Design the sliding jaw that carries one finger of a pneumatic gripper. Datum: gripper centre, finger face at z = 0, jaw closed; it opens 3 mm along +x.

- Slideway in hard-anodised aluminium: channel 12.4 mm wide, floor at z = 16, three grooves a side at z = 7.3, 10.6 and 13.9, 18 mm over their bottoms and 0.88 mm wide there, flanks at 15°. The housing ends at x = 38.
- Drive: a T-shaped wing leaning outward 3 in 8 with z. Wing 9.5 mm wide, neck 4 mm. Square to the slope, from the centre at z = 17.1, its pulling face is at 8.3 mm, its pushing face at 11.3 and its core at 5.3. Its guide lugs, 4.1 mm wide, cross the channel at x = 0.
- A fixed plate covers x up to 12, with its inner face at z = 2.
- Finger: M4 at x = 17 and 30, with 6 mm sleeves 2.5 mm deep.
- A switch cam, 8.9 x 5 mm in section, sits at z = 13.2, anywhere from x = 22 to 33, on an M2 screw at y = -1.85.

Loads: 60 N m about y, 40 N m about z. Build 6,000 a year, cheaply.

Twelve sliding flanks and an oblique slot must be hard and accurate. Quenching would move them and call for profile grinding. I mill the jaw to size from wear steel sold at 450 HB, grind only the sleeve seats, and black it.

The ribs are 17.5 mm over their tips on a 12 mm core and run the full 32.4 mm. The 40 N m about z is the worst load, as only the flanks' slope resists it: 6 x 40,000 / (6 x 2.55 x tan 15° x 31.8²) = 58 MPa.

The T-slot is 9.8 mm wide with a 4.3 mm mouth, and has 0.03 mm of play on each driving face. Its two lips pull the jaw shut. They thin towards the finger face, where the jaw's inner end cuts them. A chamfered mouth lets the wing find the slot.

Up to x = 12.5 the jaw is stepped back to z = 2.3 to pass under the plate. The cam's pocket is open at the outer end and on top, so the cam can be set from outside.

The part in CadQuery (millimetres):

```python
"""Base jaw."""

import math
import cadquery as cq

EDGE = 0.25
LEAD_IN, SLIDE_LEAD_IN = 0.5, 0.3
STROKE = 3
RIB_SPAN, CORE_WIDTH, RIB_TIP, FLANK_ANGLE = 17.5, 12, 1, 15
FIRST_RIB_Z, RIB_PITCH, RIB_COUNT = 7.3, 3.3, 3
RIB_Z = [FIRST_RIB_Z + k * RIB_PITCH for k in range(RIB_COUNT)]
TRAVEL = 8
JAW_INNER_X, JAW_OUTER_X, JAW_HEIGHT = 2.3, 34.7, 15.6
JAW_HEAD_WIDTH = 11.6
JAW_STEP_X, JAW_STEP_Z = 12.5, 2.3  # passes under the top plate, sizes
FINGER_X, FINGER_PITCH = 17, 13  # fingers: 2 x M4 with 6 H7 centring sleeves, places
FINGER_HOLES = [(FINGER_X, 0, 0), (FINGER_X + FINGER_PITCH, 0, 0)]
FINGER_THREAD = dict(d=3.3, depth=9.1, thread=4, tapped=8)
FINGER_SEAT = dict(d=6, depth=2.5, mouth=0.3, point=180)
CAM_POCKET_X, CAM_POCKET_Z, CAM_POCKET_WIDTH, CAM_POCKET_R = 20.5, 10.6, 9, 1.7
CAM_THREAD = dict(d=1.65, depth=7.2, thread=2, tapped=6.5)
CAM_CLEARANCE = dict(d=2.2, depth=1)
CAM_Z, CAM_SCREW_Y = 13.2, 1.85
WEDGE_ANGLE = math.atan(STROKE / TRAVEL)
WEDGE_WIDTH = 9.5
WEDGE_Z = 17.1
CORE_SLOPE, CLOSING_SLOPE, OPENING_SLOPE, WEB_WIDTH = 5.3, 8.3, 11.3, 4
WING_PLAY, SIDE_PLAY, CORE_PLAY = 0.03, 0.15, 0.3  # a side
SLOPE = cq.Plane(
    origin=(0, 0, WEDGE_Z),
    xDir=(math.cos(WEDGE_ANGLE), 0, -math.sin(WEDGE_ANGLE)),
    normal=(math.sin(WEDGE_ANGLE), 0, math.cos(WEDGE_ANGLE)),
)
SLOPE_RUN = 25


def facing(normal, points):
    """Places on a face that looks along normal."""
    return [cq.Plane(origin=point, normal=normal).location for point in points]


def drilled(d, depth, thread=0, tapped=0, mouth=0, point=140):
    """The room of a drilled hole, from its mouth at the origin down."""
    r, top = d / 2, (thread or d) / 2
    points = [(0, 0), (top + mouth, 0)]
    if mouth:
        points.append((top, -mouth))
    if thread:
        points += [(top, -tapped), (r, -tapped)]
    points.append((r, -depth))
    points.append((0, -depth - r * math.tan(math.radians(90 - point / 2))))
    return turned(points)


def turned(points):
    """A body of revolution about z, from (radius, z) points."""
    return cq.Workplane("XZ").polyline(points).close().revolve(360, (0, 0, 0), (0, 1, 0))


def drill(body, hole, places):
    """Cuts the hole at each place of the body."""
    room = drilled(**hole).val()
    for place in places:
        body = body.cut(cq.Workplane(obj=room.moved(place)))
    return body


def rib_half(y):
    """Half a rib's thickness at y from the jaw's middle."""
    return RIB_TIP / 2 + (RIB_SPAN / 2 - y) * math.tan(math.radians(FLANK_ANGLE))


def ribbed_side(core, span):
    root, tip = rib_half(core / 2), rib_half(span / 2)
    return [p for z in RIB_Z for p in ((core / 2, z - root), (span / 2, z - tip), (span / 2, z + tip), (core / 2, z + root))]


def both_sides(half):
    return half + [(-y, z) for y, z in reversed(half)]


JAW_CORNERS = both_sides([
    (JAW_HEAD_WIDTH / 2, 0), (JAW_HEAD_WIDTH / 2, RIB_Z[0] - rib_half(JAW_HEAD_WIDTH / 2)),
    *ribbed_side(CORE_WIDTH, RIB_SPAN)[1:], (CORE_WIDTH / 2, JAW_HEIGHT)])


def slot_mouth(grow=0):
    """The T-slot's outline behind its lead-in, as (x, y), widened by grow."""
    lip, floor = (slope_x(n, JAW_STEP_Z + SLIDE_LEAD_IN - WEDGE_Z) for n in (CLOSING_SLOPE - WING_PLAY, OPENING_SLOPE + WING_PLAY))
    narrow, wide = WEB_WIDTH / 2 + SIDE_PLAY + grow, WEDGE_WIDTH / 2 + SIDE_PLAY + grow
    half = [(-grow, -narrow), (lip - grow, -narrow), (lip - grow, -wide), (floor + grow, -wide)]
    return half + [(x, -y) for x, y in reversed(half)]


def slope_x(distance, z):
    """Where a slope of the wedge lies at z, counted from WEDGE_Z."""
    return distance / math.cos(WEDGE_ANGLE) + z * math.tan(WEDGE_ANGLE)


jaw = (
    cq.Workplane("YZ", origin=(JAW_INNER_X, 0, 0))
    .polyline(JAW_CORNERS)
    .close()
    .extrude(JAW_OUTER_X - JAW_INNER_X)
    .faces("<X or >X")
    .edges()
    .chamfer(SLIDE_LEAD_IN)
)
jaw = jaw.cut(cq.Workplane("XY").box(2 * JAW_STEP_X, RIB_SPAN, JAW_STEP_Z, centered=(True, True, False)))
jaw = jaw.faces("<Z").edges("not >X").chamfer(EDGE)

# oblique T-slot, whose two lips hook behind the wing
slot_width = WEDGE_WIDTH + 2 * SIDE_PLAY
web_width = WEB_WIDTH + 2 * SIDE_PLAY
slot_half = [
    (-OPENING_SLOPE - WING_PLAY, -slot_width / 2),
    (CORE_SLOPE + CORE_PLAY, -slot_width / 2),
    (CORE_SLOPE + CORE_PLAY, -web_width / 2),
    (CLOSING_SLOPE - WING_PLAY, -web_width / 2),
    (CLOSING_SLOPE - WING_PLAY, -slot_width / 2),
    (OPENING_SLOPE + WING_PLAY, -slot_width / 2),
]
slot = (
    cq.Workplane(SLOPE)
    .polyline(slot_half + [(x, -y) for x, y in reversed(slot_half)])
    .close()
    .extrude(SLOPE_RUN, both=True)
)
lead_in = (
    cq.Workplane("XY", origin=(0, 0, JAW_STEP_Z + SLIDE_LEAD_IN))
    .polyline(slot_mouth())
    .close()
    .workplane(offset=-LEAD_IN)
    .polyline(slot_mouth(LEAD_IN))
    .close()
    .loft(ruled=True)
)
jaw = jaw.cut(slot).cut(lead_in)

for hole in (FINGER_THREAD, FINGER_SEAT):
    jaw = drill(jaw, hole, facing((0, 0, -1), FINGER_HOLES))

# cam pocket
cam_pocket = (
    cq.Workplane("XY", origin=(JAW_OUTER_X, 0, CAM_POCKET_Z))
    .rect(2 * (JAW_OUTER_X - CAM_POCKET_X), CAM_POCKET_WIDTH)
    .extrude(JAW_HEIGHT - CAM_POCKET_Z)
    .edges("|Z")
    .fillet(CAM_POCKET_R)
)
jaw = jaw.cut(cam_pocket)
for hole in (CAM_THREAD, CAM_CLEARANCE):
    jaw = drill(jaw, hole, facing((1, 0, 0), [(CAM_POCKET_X, -CAM_SCREW_Y, CAM_Z)]))

result = jaw
```
